Forty of these a year: a fixed spindle for the rollers that support a crawler's track belt, which also ties the track's two side plates together. The plates are 3 mm aluminium, their inner faces 110 mm apart, each with a 4.5 mm hole on the spindle's axis for an M4 x 12 screw. A plastic roller with a 14 mm tread turns on the spindle over nearly its whole length; its bore will be made to suit. When the crawler straddles a rock in air, one roller may carry all 180 N of its weight. Salt water and sand reach the spindle, and there is no lubrication.

The spindle is a plain bar, faced to 110 mm so that its ends set the distance between the plates, and tapped M4 at both ends. The thread is 12 mm deep; the screws use 9 mm of it after passing the plate.

The diameter is 8 mm. With the whole weight at mid-span, 180 x 110 / 4 = 5.0 N m, or 98 MPa on 50.3 mm3, where cold-drawn 316 yields at 380. It also leaves 2 mm of wall round the M4 thread, where a 6 mm rod would leave 1 mm. The roller keeps about 3 mm of plastic under its tread.

316 resists salt water and gives the plastic roller a smooth surface to run on wet. The ends have 0.5 mm chamfers.

The part in build123d (millimetres):

```python
"""Roller rod."""

from math import radians, tan
from build123d import *

EDGE = 0.5
PITCHES = {3: 0.5, 4: 0.7, 5: 0.8, 6: 1.0, 8: 1.25}
Z = Vector(0, 0, 1)


def facing(at, normal, x=None):
    """The place of a hole, screw or turned piece: its z axis points along normal."""
    return Plane(origin=at, z_dir=normal, x_dir=x).location


NOSE_X = 51
NOSE_T = 4
PLATE_X = NOSE_X + NOSE_T
ROD_D = 8
ROLLER_ROD_OUT = (-PLATE_X, (ROD_D, PLATE_X))
END_TAP = 12  # thread depth at each end


def contour(profile, inside=False, edge=EDGE):
    """The (diameter, z) corners of a turned profile, with its outer edges chamfered; the floors of bores stay square."""
    z, steps, sign, points = profile[0], profile[1:], -1 if inside else 1, []
    for k, (d, end, *cone) in enumerate(steps):
        beside = [steps[k - 1][::2][-1] if k else None, steps[k + 1][0] if k + 1 < len(steps) else None]
        rises = [sign * (d - other) / 2 if other else min(d, 4) for other in beside]
        rises = [0 if cone or inside and rise > 4 else rise for rise in rises]
        low, high = (round(max(min(edge, rise / 3, (end - z) / 3, d / 10), 0), 1) for rise in rises)
        points += [(d - 2 * sign * low, z), (d, z + low), (cone[0] if cone else d, end - high), (cone[0] if cone else d - 2 * sign * high, end)]
        z = end
    return list(dict.fromkeys(points))


def half_section(outside, inside=None, grooves=()):
    """The sketch that a turned piece is revolved from. An inside that starts above the piece's end is a flat-bottomed bore."""
    outer = contour(outside)
    inner = contour(inside, True) if inside else [(0, outer[-1][1])]
    if not inside:
        inner = [(0, outside[0])] + inner
    elif inside[0] > outside[0]:
        inner = [(0, outside[0]), (0, inside[0]), (inside[1][0], inside[0])] + inner[2:]
    with BuildSketch(Plane.XZ) as section:
        Polygon(*[(d / 2, z) for d, z in outer + inner[::-1]], align=None)
        for d, start, end in grooves:
            with Locations((d / 2, start)):
                Rectangle(10, end - start, align=Align.MIN, mode=Mode.SUBTRACT)
    return section.sketch


def drilled(d, depth, thread=None, point=140):
    """A blind hole below z = 0 with the drill's point; thread is (size, depth) of its tapped part."""
    mouth = [(thread[0] / 2, 1), (thread[0] / 2, -thread[1]), (d / 2, -thread[1])] if thread else [(d / 2, 1)]
    with BuildPart() as hole:
        with BuildSketch(Plane.XZ):
            Polygon((0, 1), *mouth, (d / 2, -depth), (0, -depth - d / 2 / tan(radians(point / 2))), align=None)
        revolve(axis=Axis.Z)
    return hole.part


def tapped(m, depth):
    return drilled(m - PITCHES[m], depth + 2.5 * PITCHES[m], (m, depth))


profile = ROLLER_ROD_OUT
m = 4
depth = END_TAP

with BuildPart() as rod:
    revolve(half_section(profile), Axis.Z)
    with Locations(facing((0, 0, profile[0]), -Z), Pos(0, 0, profile[-1][1])):
        add(tapped(m, depth), mode=Mode.SUBTRACT)

result = rod.part
```
